This toothed shaft lifts a microscope's stage by driving a vertical rack. Measure along the shaft from the middle of the rack, which is 8 mm wide, module 0.5 with 20° teeth, its pitch line 6 mm from the shaft's axis. A fixed bush with a 10.05 mm bore reaches from 5.1 to 23.0 mm, and the shaft enters it from the rack's side. Beyond the bush a gear wheel with a 9.47 mm bore must turn with the shaft, sitting from 23.1 to 26.6 mm; another turning plate starts at 27.0. A separate 7.5 mm tube runs right through the shaft and turns independently, with a collar 5.2 mm to the other side of the datum. Someone forcing the knobs at a stop puts 750 N mm on the shaft. It works greased, indoors, and we need 20,000 a year.

The rack's pitch line fixes 24 teeth, or 37.7 mm of lift a turn. They are 10 mm wide, so they overlap the rack by 1 mm at each side. At 750 N mm the rack takes 750 / 6 = 125 N. With a form factor of 0.33 the tooth root sees 125 / (8 x 0.5 x 0.33) = 95 MPa, which free-cutting steel carries unhardened.

The part is turned, with journal and bore cut in one chucking so that they run true to each other, and then hobbed. The 10 mm journal is thinner than the 10.75 mm tooth root, so the hob runs out clear of it. The seat for the wheel is knurled on the lathe, though the model draws it plain, and steps down to 9.5 mm over the knurl: it passes through the bush untouched, presses into the 9.47 mm bore, and leaves a shoulder at 23.1 mm that ends the pressing. The 7.55 mm bore clears the inner tube and leaves 1.6 mm of wall under the teeth. Blackening finishes it.

The model, in build123d:

```python
"""Focus pinion."""

from math import acos, cos, degrees, pi, radians, sin, tan
from build123d import *

def tand(angle):
    return tan(radians(angle))


def polar(r, angle, *z):
    return (r * cos(radians(angle)), r * sin(radians(angle)), *z)


BACKLASH = 0.05
PLAY = 0.05
STEP_DOWN = 0.5  # the wheel's seat, knurled but drawn plain, is this much thinner than the journal: it passes the bush, and the shoulder ends the pressing
MODULE, FOCUS_TEETH = 0.5, 24  # 37.7 mm a coarse turn
ADD = Mode.ADD
CUT = Mode.SUBTRACT


def outline(corners):
    """A sketch through corners (u, v) or (u, v, radius)."""
    clockwise = sum((b[0] - a[0]) * (b[1] + a[1]) for a, b in zip(corners, [*corners[1:], corners[0]])) > 0
    with BuildSketch() as sketch:
        Polygon(*[c[:2] for c in corners[::-1 if clockwise else 1]], align=None)
        for u, v, *r in corners:
            if r and r[0]:
                fillet(sketch.vertices().sort_by_distance((u, v, 0))[0], r[0])
    return sketch.face()


def pad(shape, start, end, draft=0, on=Plane.XY, mode=ADD, inset=0):
    """Extrudes corners or a face from start to end above a plane; it narrows by draft on the way."""
    face = shape if isinstance(shape, Face) else outline(shape)
    face = on.offset(start).location * (Face(face.outer_wire().offset_2d(-inset)) if inset else face)
    way = on.z_dir * (1 if end > start else -1)
    extrude(face if face.normal_at().dot(way) > 0 else -face, abs(end - start), taper=draft, mode=mode)


def section(profile, on):
    """Corners (diameter, z) or (diameter, z, radius), as a sketch beside the plane's normal."""
    return on.location * Plane.XZ.location * outline([(d / 2, *rest) for d, *rest in profile])


def turned(*profile, on=Plane.XY, mode=ADD):
    revolve(section(profile, on), Axis(on.origin, on.z_dir), mode=mode)


def boss(spots, d, start, end, draft=0, on=Plane.XY, mode=ADD):
    """Round bosses or cored holes of diameter d at start, which narrow by draft toward end."""
    pin = Solid.revolve(section([(0, start), (d, start), (d - 2 * abs(end - start) * tand(draft), end), (0, end)], Plane.XY), 360, Axis.Z)
    add([on.location * Pos(u, v) * pin for u, v in spots], mode=mode)


def gear(module, teeth, shift=0, phase=0):
    """The outline of an involute gear of 20 degrees, with a tooth at the angle phase."""
    r, pressure = module * teeth / 2, radians(20)
    base, root, tip = r * cos(pressure), r - module * (1.25 - shift), r + module * (1 + shift)
    foot, thick = max(base, root), module * (pi / 2 + 2 * shift * tan(pressure)) - BACKLASH

    def flank(radius, tooth, side):
        roll = acos(min(base / radius, 1))
        return polar(radius, phase + 360 * tooth / teeth + side * degrees(thick / 2 / r + tan(pressure) - pressure - tan(roll) + roll))

    edges = []
    for k in range(teeth):
        edges += [Edge.make_line(flank(tip, k, -1), flank(tip, k, 1)), Edge.make_line(flank(root, k, 1), flank(root, k + 1, -1))]
        for side in (-1, 1):
            edges.append(Edge.make_three_point_arc(*[flank(radius, k, side) for radius in (foot, (foot + tip) / 2, tip)]))
            if foot > root:
                edges.append(Edge.make_line(flank(root, k, side), flank(foot, k, side)))
    return Face(Wire(edges))


WHEEL_SEAT = 10 - STEP_DOWN
OUTPUT_Z = (23.1, 26.6)

with BuildPart() as pinion:
    pad(gear(MODULE, FOCUS_TEETH), -5, 5)
    turned((0, 5), (10, 5), (10, OUTPUT_Z[0]), (WHEEL_SEAT, OUTPUT_Z[0]), (WHEEL_SEAT, 26.4), (WHEEL_SEAT - 0.5, 26.8), (0, 26.8))
    boss([(0, 0)], 7.5 + PLAY, -5, 27, mode=CUT)

result = pinion.part
```
